Back of a laser cutter's sheet cabinet, 929 mm wide and 743 high. x runs from the left edge as seen from the front, z from the foot.

- Four upright walls meet it with flanges, which are notched round the side panels' nuts; two of them bound the cutting chamber, x 237 to 777, which must stay light-tight.
- A 22 kg laser source hangs outside on two welded bars, z 167 and 637, centred on x 507. Its weight, 216 N, acts about 60 mm out.
- Side panels stand 20 mm behind. Their 80 mm fans (x 120/843, z 267/667) reach 6.5 mm past this wall's outer face; sockets below them reach further.
- Panel screws, M4: x 22, 225, 789, 917, z 14, 371, 736; x 259, 755, z 14, 157, 736.
- Fume duct, 45 mm: x 507, z 69, with a flange 60 mm square on this wall's outer face, held by M3 screws on a 42 mm square.
- Grommets for 32 mm holes (x/z): 657/587, 385/67.
- 300 a year.

Since the four upright walls bring their own flanges, this one can stay flat: a laser-cut sheet of 2 mm DC01 without a fold.

Fans and sockets reach through it, so each side bay gets one tall opening, 170 x 685 mm on the left and 102 x 685 mm on the right. The right one clears its fans by 2 mm at the nearer edge. Between the chamber's walls the sheet stays closed but for nuts and three holes: 46 mm for the duct, with 0.5 mm all round that the duct's flange covers, and two of 32 mm that their grommets fill.

The source loads the sheet mostly in its own plane, where it is stiff. Its overhang pulls the upper bar outward with only 28 N (216 x 60 / 470).

The covers come off for service, and a thread in 2 mm of steel has four turns at most. So 18 M4 and 4 M3 nuts are pressed in.

CAD program (OpenSCAD, mm):

```openscad
// Rear wall, in the machine's coordinates: the sheet's left edge lies at x = -455, its foot at z = 33.

$fn = 96;

function both(half, mid = 0) = [mid - half, mid + half];

CLINCH = [[3, 4.2], [4, 5.4]];  // self-clinching nuts for 2 mm sheet: thread and hole
WALL = 2;  // cabinet
SIDES = both(475);
DEPTH = 720;
PLINTH_Z = [17, 27];
BOTTOM = PLINTH_Z[1];
CLAD = 20;  // depth of the cladding over the grey cabinet
MID_X = 52;  // middle of chamber, table and source
CHAMBER = both(270, MID_X);
CAB_X = [SIDES[0] + CLAD, SIDES[1] - 1];
CAB_Y = [CLAD, DEPTH - CLAD];
CAB_Z = [BOTTOM + 6, 776];
FLANGE_LINE = 12;
FLANGE_X = [CAB_X[0] + FLANGE_LINE, CHAMBER[0] - FLANGE_LINE, CHAMBER[1] + FLANGE_LINE, CAB_X[1] - FLANGE_LINE];
BAY_OPENINGS = [[-420, -250], [346, 448]];
BAY_OPENING_Z = [70, 755];
BAY_OPENING_R = 5;
CABLE_HOLE = 32;
REAR_GROMMETS = [[202, 620], [-70, 100]];  // x and z: fibre; leads of the source
PANEL_STRIPS = [[-433, FLANGE_X[1]], [FLANGE_X[2], FLANGE_X[3]]];
COVER_STRIPS = both(248, MID_X);
PANEL_SCREW_Z = [47, 404, 769];
COVER_SCREW_Z = [47, 190, 769];
FUME_Z = 102;
DUCT_D = 45;
FUME_SQUARE = 42;

// A rectangle between these coordinates; r rounds its corners.
module block(xs, zs, r = 0) {
    translate([xs[0] + r, zs[0] + r])
        offset(r = r)
            square([xs[1] - xs[0] - 2 * r, zs[1] - zs[0] - 2 * r]);
}

module holes(points, d) {
    for (p = points)
        translate(p) circle(d = d);
}

// For clinch nuts, at all points with these coordinates.
module nut_holes(xs, zs, thread) {
    holes([for (x = xs, z = zs) [x, z]], lookup(thread, CLINCH));
}

// The sheet is drawn in x and z, and extruded forward from its rear face.
translate([0, CAB_Y[1], 0])
    rotate([90, 0, 0])
        linear_extrude(WALL)
            difference() {
                block(CAB_X, CAB_Z);
                for (xs = BAY_OPENINGS)
                    block(xs, BAY_OPENING_Z, r = BAY_OPENING_R);
                holes([[MID_X, FUME_Z]], DUCT_D + 1);
                holes(REAR_GROMMETS, CABLE_HOLE);
                for (xs = PANEL_STRIPS)
                    nut_holes(xs, PANEL_SCREW_Z, 4);
                nut_holes(COVER_STRIPS, COVER_SCREW_Z, 4);
                nut_holes(both(FUME_SQUARE / 2, MID_X), both(FUME_SQUARE / 2, FUME_Z), 3);
            }
```
